- One-way lock for a brake ring in an electric actuator: the ring turns freely while the motor drives against the load, and locks when the load tries to drive the screw.
- Two identical rings stand mirrored about the brake's mid-plane, which is the datum. Each needs its own lock, so 40,000 a year.
- Ring: a hardened, ground drum, 40 mm in diameter, from 0.5 to 15 mm from the mid-plane. Its outer end has a short cone.
- Seen from that outer end, the ring must turn anticlockwise and lock clockwise.
- Case: a pocket just under 46 mm across at its narrowest. One radial slot, shared by both locks, spans the mid-plane. It starts 24 mm from the axis, is 2.8 mm wide at its narrowest there and ends 29 mm from the axis, in a full round.
- Torque when locked: up to 8.9 N m.
- Runs in grease, −30 to +70 °C, for 20,000 cycles.

Between drum and pocket there is less than 3 mm, too little for a roller clutch. A coil spring fits, and needs no other part. It is wound from flat spring wire, 2 mm smaller than the drum so that it always grips, then hardened and tempered.

A tang, bent outward on a 3.5 mm radius, sits in the case's slot. Its straight part is 3 mm long, so that on the drum it reaches 27.5 mm from the axis. With 4 mm it would reach 28.5 mm, where its square corners foul the slot's round end by 0.07 mm. When the ring turns clockwise it drags the coils away from the tang and tightens them. The other way it loosens them and slips. Turned over, the same left-hand spring locks the opposite way, so one part serves both rings.

Eight turns multiply the pull in the wire by e^(0.05 x 2π x 8) = 12, even at a friction of 0.05. That alone is not enough. With a bore only 0.2 mm smaller than the drum, the wire's bending starts the grip with 0.09 N m, and at 0.05 the spring slips at 0.09 x (12 - 1) = 1.0 N m, not 8.9. So the bore is 38 mm. The grip then starts with 0.93 N m and 7.6 turns lie on the drum, which hold 0.93 x (11 - 1) = 9.3 N m. Such a spring drags by up to 0.9 N m as it slips, which the motor must overcome, and it goes on over a tapered plug, as the ring's cone is too small to open it. The wire is 2.5 x 1.5 mm, wound on edge at a pitch of 1.6 mm, so the coils are 14.3 mm long, against 14.5 mm for the drum with its cone. Laid flat they would need over 20 mm.

At 8.9 N m the wire pulls 8.9 / 0.020 = 445 N, or 119 MPa. Stretching the coils from a 38 mm bore adds 600 MPa of bending. The tang's bend carries the most: the slot holds it 24 mm from the axis, with 8.9 / 0.024 = 371 N. That is 2.8 mm outside the middle of the wire, and 371 x 2.8 = 1,040 N mm on 1.5 x 2.5² / 6 = 1.56 mm³ is 670 MPa. With the pull, and the rise at the inside of so tight a bend, that makes about 1,000 MPa. The wire must be tempered to about 50 HRC, or 1,700 MPa tensile strength, and the tang still has to be tested over the 20,000 cycles. The grip in grease is still to be tested.

CAD program (CadQuery, mm):

```python
"""Wrap spring. A tang along +x, and left-hand coils.

z = 0 is the middle of the tang, 1.1 mm from the brake's mid-plane; +z points to the ring's outer end.
"""

import math
import cadquery as cq

RING_D = 40
WIRE_H = 2.5
WIRE_W = 1.5
WRAP_PITCH = 1.6
WRAP_TURNS = 8
TANG_R = 3.5
TANG_L = 3  # keeps its corners clear of the slot's round end
WRAP_R = (RING_D + WIRE_H) / 2 - 1  # as wound; the ring opens the coils by 2 mm, and so they grip it
WRAP_LAG = math.degrees(math.asin(TANG_R / (WRAP_R + TANG_R)))  # from the tang to the first coil
TANG_ROOT = TANG_R / math.tan(math.radians(WRAP_LAG))


def polar(radius, angle):
    return radius * math.cos(math.radians(angle)), radius * math.sin(math.radians(angle))


room = WIRE_H + 0.16, WIRE_W + 0.06  # the room that the wire takes, a little more than the wire
turn = (
    cq.Workplane("XZ")
    .center(WRAP_R, 0)
    .rect(*room)
    .sweep(cq.Wire.makeHelix(WRAP_PITCH, WRAP_PITCH, WRAP_R, lefthand=True), isFrenet=True)
    .rotate((0, 0, 0), (0, 0, 1), -WRAP_LAG)
)

tang = (
    cq.Workplane("XY")
    .moveTo(TANG_ROOT + TANG_L, 0)
    .lineTo(TANG_ROOT, 0)
    .tangentArcPoint(polar(WRAP_R, -WRAP_LAG), relative=False)
)
part = cq.Workplane("YZ", origin=(TANG_ROOT + TANG_L, 0, 0)).rect(*room).sweep(tang)
for k in range(WRAP_TURNS):
    part = part.union(turn.translate((0, 0, WRAP_PITCH * k)))

result = part
```
